A 70 g battery pack, 60 x 28 mm in plan, is strapped across the top plate of a small quadcopter and must neither slide nor rest on screw heads. From the plate's centre, heads 3.8 mm across and 2 mm high stand 18 mm out on both axes, and more stand at 25.5 mm to the sides. The strap passes through slots 1.8 mm wide, centred 15 mm in front of and behind the centre. The plate has an 11 mm hole at its centre, and 2 mm tie holes on the diagonals at 10.6 and 13.3 mm out that should stay usable. The piece that goes between plate and pack is needed 2,000 times a year.

Grip and a little cushioning point to rubber, and a flat shape can be cut from self-adhesive sheet on a steel-rule die with no other work. The sheet is 3 mm thick, which lifts the pack 1 mm above the screw heads.

The pad is 27.8 x 28.2 mm. That keeps it inside the heads at 18 mm and ends it at the edge of the strap slots in front and behind. The corners are cut off at 45 degrees and rounded. Four notches, 4.2 mm wide, run in along the diagonals and leave the tie holes open. An 11 mm hole matches the one in the plate, where the adhesive would have nothing to hold. Between that hole and the notches 3.4 mm of rubber remains, enough to keep the pad in one piece when its backing is peeled.

CAD program (CadQuery, mm):

```python
"""Battery pad."""

import math
import cadquery as cq

CENTRE_HOLE_D = 11
PAD_W, PAD_L, PAD_T, PAD_CORNER_AT, PAD_NOTCH_W, PAD_NOTCH_R, PAD_EDGE_R = 27.8, 28.2, 3, 16.2, 4.2, 11, 0.8  # the pad stands 1 above the screw heads

corners = (
    cq.Workplane("XY")
    .rect(2 * PAD_CORNER_AT, 2 * PAD_CORNER_AT)
    .extrude(PAD_T)
    .rotate((0, 0, 0), (0, 0, 1), 45)
)
notches = (
    cq.Workplane("XY")
    .polarArray(PAD_NOTCH_R + 5, 45, 360, 4)
    .slot2D(10 + PAD_NOTCH_W, PAD_NOTCH_W)
    .extrude(PAD_T)
)

pad = (
    cq.Workplane("XY")
    .rect(PAD_W, PAD_L)
    .extrude(PAD_T)
    .intersect(corners)
    .cut(notches)
    .edges("|Z")
    .filter(lambda e: math.hypot(e.Center().x, e.Center().y) > PAD_CORNER_AT - 1)
    .fillet(PAD_EDGE_R)
    .faces(">Z")
    .workplane(origin=(0, 0, PAD_T))
    .hole(CENTRE_HOLE_D)
)

result = pad
```
